We need a lid for the quadrotor's tub that also carries its electronics. Take the middle of the tub's top, on which the lid lies, as datum, y forward, in mm.

The tub offers M3 threads at (±26, −37) and (±31, ±29), and ends at y −41. Its rear is open, 37.4 wide, for the battery. A sponge glued under the lid at y 6 presses on the pack with about 11 N. Servo tabs at the corners reach in to |x| + |y| = 72.

On top, two boards stand with their undersides at z 5, on 2.2 × 6.5 thread-forming screws. The speed controller's are at (±19.5, 3.5) and (±19.5, −31.5). The servo board's are at (−21.5, 14), (33, 14) and (±26, 38).

Motor connectors, 9.2 wide, are tied down at (±44, −7) and (±44, −21). The battery socket's leads are tied near (−13.5, −44), at z 6. Other leads cross at (±29, 5.5). The lid must stiffen the tub against twist. Five a year.

The lid works as a shear panel, so I want a nearly whole plate fixed at all six screws. It is ABS, printed flat with its bosses up, and 2 mm thick.

The corners are cut along |x| + |y| = 69, which clears the servo tabs. Under each board a window saves mass, and 4 mm diagonals across it keep the panel stiff in shear. The tub has no rear wall over the battery's mouth, so a rib 44 mm long and 5 mm wide rises 4 mm above the plate there.

Board bosses are 5.5 mm across and 3 mm high. Their pilots run on through the plate, which gives the screws 5 mm of depth.

Connectors are pulled by hand, so each lies on a tongue with a wider head that stops its tie from slipping off. A fifth tongue, as deep as the rib, holds the battery socket's leads. Pairs of slots take the ties for the crossing leads.

The model, in FreeCAD:

```python
"""Deck. Upper tier: closes the tub, stiffens it against twist and carries the speed controller and the servo board.
Its underside, the brief's z 0, is at z = 70 here."""

import math

import FreeCAD as App
import Part
from FreeCAD import Vector

CORNER = {1: (-1, 1), 2: (1, 1), 3: (1, -1), 4: (-1, -1)}
M3_CLEAR = 3.4
PILOT_D = 1.7
BODY_L = 82
CORNER_CUT = 69                                # x + y along the cut corners of the tub and the deck
DECK_COLUMNS = [(side * x, y) for side in (-1, 1) for x, y in ((26, -37), (31, -29), (31, 29))]   # over the tub's M3 threads
WINDOW_R = 4
BRACE_W = 4
DECK_BOTTOM, DECK_T, DECK_W, DECK_FRONT, DECK_REAR = 70, 2, 78, 44, -BODY_L / 2
DECK_TOP = DECK_BOTTOM + DECK_T
DECK_WINDOWS = (32, 28), (36, 20)              # under the two boards
LINTEL = (44, 5, 4)                            # rib over the battery bay's mouth
EAR_HEAD = 2                                   # keeps a tie from slipping off its ear
DECK_TIE = (29, 5.5)
DECK_TIE_W = 9
BOSS_D, BOSS_H = 5.5, 3
BOARD_Z = DECK_TOP + BOSS_H
TIE_T = 0.8
TIE_SLOT = (3.5, 1.5)
PLUG_AT, PLUG_HEADING = (-7, -49, 79.5), 343   # XT60: 15.6 x 8.2, pins 7.2 mm apart
SUPPLY_BEND, SUPPLY_TURN = 11, 45              # the socket's leads turn so far to their tie on the deck
ESC_Y = -14
ESC_HOLES = [(x, y) for x in (-19.5, 19.5) for y in (-17.5, 17.5)]
PHASE_PAD, PHASE_PITCH = (21, 7), 3
BULLET_X = 32
BULLET_D = 3.2
BULLET_TIE_X = 44
SERVO_BOARD_Y = 26
SERVO_BOARD_HOLES = [(-21.5, -12), (33, -12), (-26, 12), (26, 12)]
BATTERY_WIRE_D = 3.4
BULLETS_W = 2 * PHASE_PITCH + BULLET_D


def place(x, y, z, angle=0):
    return App.Placement(Vector(x, y, z), App.Rotation(Vector(0, 0, 1), angle))


PLUG_PLACE = place(*PLUG_AT, PLUG_HEADING)
SUPPLY_TIE = (PLUG_PLACE * place(0, SUPPLY_BEND, DECK_TOP + LINTEL[2] - PLUG_AT[2], -SUPPLY_TURN)
              * place(0, -SUPPLY_BEND, 0))     # on its ear, under the two leads


def at_height(points, z):
    return [Vector(x, y, z) for x, y in points]


def shifted(points, dy):
    return [(x, y + dy) for x, y in points]


def phase_y(n):
    """Where the leads of motor n reach the speed controller."""
    return ESC_Y + CORNER[n][1] * PHASE_PAD[1]


def bullet_place(n, x):
    """In line with the connector of motor n, with x pointing outward."""
    return place(CORNER[n][0] * x, phase_y(n), DECK_TOP + BULLET_D / 2, 90 - 90 * CORNER[n][0])


def round_upright_edges(prism, height, radius):
    middle = prism.BoundBox.Center.z
    upright = [e for e in prism.Edges if abs(e.CenterOfMass.z - middle) < height / 10]
    return prism.makeFillet(radius, upright)


def cut_corners(width, rear, front, radius, height, cut=CORNER_CUT):
    """A plate whose four corners clear the servos."""
    x = width / 2
    right = [(cut + rear, rear), (x, x - cut), (x, cut - x), (cut - front, front)]
    left = [(-px, py) for px, py in reversed(right)]
    points = at_height(right + left, 0)
    plate = Part.Face(Part.makePolygon(points + points[:1])).extrude(Vector(0, 0, height))
    return round_upright_edges(plate, height, radius)


def braced_window(width, length, height):
    """Four openings round a diagonal cross, which keeps the panel stiff in shear."""
    window = Part.makeBox(width, length, height, Vector(-width / 2, -length / 2, 0))
    window = round_upright_edges(window, height, WINDOW_R)
    diagonal = math.hypot(width, length)
    angle = math.degrees(math.atan2(length, width))
    bar = Part.makeBox(diagonal, BRACE_W, height, Vector(-diagonal / 2, -BRACE_W / 2, 0))
    return window.cut([bar.rotated(Vector(0, 0, 0), Vector(0, 0, 1), a) for a in (-angle, angle)])


def tie_ear(length, width, height):
    """A tongue along x, on which a tie lies at the origin, behind a head."""
    x = TIE_SLOT[0] / 2
    head_w = width + 2 * TIE_T
    tongue = Part.makeBox(length, width, height, Vector(x - length, -width / 2, -height))
    head = Part.makeBox(EAR_HEAD, head_w, height, Vector(x, -head_w / 2, -height))
    return tongue.fuse(round_upright_edges(head, height, 0.5)).removeSplitter()


bosses = shifted(ESC_HOLES, ESC_Y) + shifted(SERVO_BOARD_HOLES, SERVO_BOARD_Y)

deck = cut_corners(DECK_W, DECK_REAR, DECK_FRONT, 6, DECK_T).translated(Vector(0, 0, DECK_BOTTOM))
deck = deck.makeFillet(0.8, [e for e in deck.Edges if e.CenterOfMass.z > DECK_TOP - 0.01])
lintel = Part.makeBox(LINTEL[0], LINTEL[1], DECK_T + LINTEL[2], Vector(-LINTEL[0] / 2, DECK_REAR, DECK_BOTTOM))
deck = deck.fuse(lintel).removeSplitter()

# Ears for the ties of the motor connectors and of the battery socket's leads
bullet_ear = tie_ear(BULLET_TIE_X - BULLET_X, BULLETS_W, DECK_T)
ears = [bullet_ear.transformed((bullet_place(n, BULLET_TIE_X) * place(0, 0, -BULLET_D / 2)).toMatrix()) for n in CORNER]
deck = deck.multiFuse(ears).removeSplitter()
supply_ear = tie_ear(1.5 * LINTEL[1], BATTERY_WIRE_D, DECK_T + LINTEL[2])
deck = deck.fuse(supply_ear.transformed(SUPPLY_TIE.toMatrix())).removeSplitter()

openings = []
for y, window in zip((ESC_Y, SERVO_BOARD_Y), DECK_WINDOWS):
    openings += braced_window(*window, DECK_T).translated(Vector(0, y, DECK_BOTTOM)).Solids
for x in (-DECK_TIE[0], DECK_TIE[0]):
    for side in (-1, 1):
        y = DECK_TIE[1] + side * (DECK_TIE_W + TIE_SLOT[1]) / 2
        openings.append(Part.makeBox(TIE_SLOT[0], TIE_SLOT[1], DECK_T,
                                     Vector(x - TIE_SLOT[0] / 2, y - TIE_SLOT[1] / 2, DECK_BOTTOM)))
deck = deck.cut(openings).removeSplitter()

deck = deck.multiFuse([Part.makeCylinder(BOSS_D / 2, BOSS_H, p) for p in at_height(bosses, DECK_TOP)]).removeSplitter()
holes = [Part.makeCylinder(PILOT_D / 2, BOARD_Z - DECK_BOTTOM + 2, p) for p in at_height(bosses, DECK_BOTTOM - 1)]
holes += [Part.makeCylinder(M3_CLEAR / 2, DECK_T + 2, p) for p in at_height(DECK_COLUMNS, DECK_BOTTOM - 1)]
deck = deck.cut(holes).removeSplitter()

result = deck
Part.show(result)
```
